Job: turn a robot vacuum's side brush at 180 rpm from a small gearbox above it. Datum: the spindle's upright axis, z from the floor.

- Lower bearing: bore 7.4 mm, parallel from z 10.2 to 13.1; thrust face at z 13.9.
- Upper bearing: blind bore 3.6 mm, z 22 to 24.4.
- Driving pinion: 10 teeth, module 0.5, 20°, shifted +0.3, 15 mm away, z 13.9 to 18.6. A 5:1 reduction is wanted. The pinion's own large wheel, tip radius 12.85 mm, turns above it at z 18.6 to 21.6.
- Brush: square socket 5.1 mm wide, z 7 to 9.8, held by a 2.2 × 6.5 screw from below with its head seat at z 5.8.

Torque is 0.02 N m, 0.3 N m when hair jams the brush: the motor (12 V, 4500 rpm, 0.5 A at stall) then gives 12.7 mN m, times 25 through the whole gearbox, less friction. The bearings are nylon. We build 120,000 a year.

One acetal moulding can be gear, both journals and brush drive, so nothing has to be pressed together or can slip. Acetal also runs well in the nylon bearings.

The 50-tooth wheel lies at z 14 to 18 and rests on the thrust face. A jam puts 0.3 N m / 12.5 mm = 24 N on a tooth, about 30 MPa over 4 mm of face, which is half of acetal's yield strength. The wheel is cored from above to a 1.6 mm web.

Below it a 7.2 mm journal takes the brush's side loads. Above it the pivot is only 3.4 mm thick, because the neighbouring large wheel comes within 2.15 mm of this axis. That leaves 0.45 mm; a pivot as thick as the lower journal would collide.

The 5 mm square carries the torque, at about 12 MPa in shear, so the screw only holds the brush up. Its 1.8 mm pilot runs 9 mm deep from the square's end, more than the screw needs.

CAD program (FreeCAD, mm):

```python
"""Brush spindle."""

import math
import FreeCAD as App
import Part
from FreeCAD import Vector

THIN = 1.6
FINE = 0.6
PILOT_S = 1.8
SKID_Z = 4
SHIFT, BACKLASH = 0.3, 0.1  # wheels are shifted in
BRUSH_STAGE = (0.5, 10, 50)  # module, teeth of the pinion, teeth of the wheel
SPINDLE_GEAR_Z = (14, 18)
BRUSH_LID_Z = 23.8
BRUSH_TOP = BRUSH_LID_Z + THIN
SPINDLE_D = 7.2
SQUARE = 5
HUB_Z = (SKID_Z, 9.8)


def polar(r, angle):
    return Vector(r * math.cos(math.radians(angle)), r * math.sin(math.radians(angle)), 0)


def teeth(module, count):
    """Involute teeth of 20 degrees. A wheel has a gap toward -x."""
    pressure, pitch = math.radians(20), module * count / 2
    base, root, tip = pitch * math.cos(pressure), pitch - module * (SHIFT + 1.25), pitch + module * (1 - SHIFT)
    thick = module * (math.pi / 2 - 2 * SHIFT * math.tan(pressure)) - BACKLASH

    def involute(a):
        return math.tan(a) - a

    def half(r):
        return math.degrees(thick / 2 / pitch + involute(pressure) - involute(math.acos(min(base / r, 1))))

    foot, edges = max(base, root), []
    for k in range(count):
        middle = (k + 0.5) * 360 / count + 180

        def at(r, way):
            return polar(r, middle + way * half(r))

        if foot > root:
            edges.append(Part.LineSegment(at(root, -1), at(foot, -1)).toShape())
        edges.append(Part.Arc(at(foot, -1), at((foot + tip) / 2, -1), at(tip, -1)).toShape())
        edges.append(Part.LineSegment(at(tip, -1), at(tip, 1)).toShape())
        edges.append(Part.Arc(at(tip, 1), at((foot + tip) / 2, 1), at(foot, 1)).toShape())
        if foot > root:
            edges.append(Part.LineSegment(at(foot, 1), at(root, 1)).toShape())
        edges.append(Part.LineSegment(at(root, 1), polar(root, middle + 360 / count - half(root))).toShape())
    return Part.Face(Part.Wire(edges))


def cylinder(d, z0, z1):
    return Part.makeCylinder(d / 2, z1 - z0, Vector(0, 0, z0))


def gear_wheel(stage, web, rim, hub_d):
    """A stage's large wheel from its flat face at web to the edge of its rim, cored out between hub and rim."""
    module, _, count = stage
    wheel = teeth(module, count).extrude(Vector(0, 0, rim - web))
    wheel.translate(Vector(0, 0, web))
    core = cylinder(module * (count - 3.1) - 2.4, web + THIN, rim).cut(cylinder(hub_d, web + THIN, rim))
    return wheel.cut(core)


def square(side, z):
    h = side / 2
    return Part.makePolygon([Vector(-h, -h, z), Vector(h, -h, z), Vector(h, h, z), Vector(-h, h, z), Vector(-h, -h, z)])


spindle = gear_wheel(BRUSH_STAGE, *SPINDLE_GEAR_Z, SPINDLE_D - 1)
spindle = spindle.fuse(cylinder(SPINDLE_D, HUB_Z[1], SPINDLE_GEAR_Z[0]))
spindle = spindle.fuse(cylinder(3.4, SPINDLE_GEAR_Z[1], BRUSH_TOP - 1.2))

# the square narrows downward by FINE degrees a side
end_z = HUB_Z[0] + 3
end_side = SQUARE - 2 * (HUB_Z[1] - end_z) * math.tan(math.radians(FINE))
spindle = spindle.fuse(Part.makeLoft([square(end_side, end_z), square(SQUARE, HUB_Z[1])], True, True))
spindle = spindle.removeSplitter()
spindle = spindle.cut(cylinder(PILOT_S, end_z, 16))

result = spindle
Part.show(result)
```
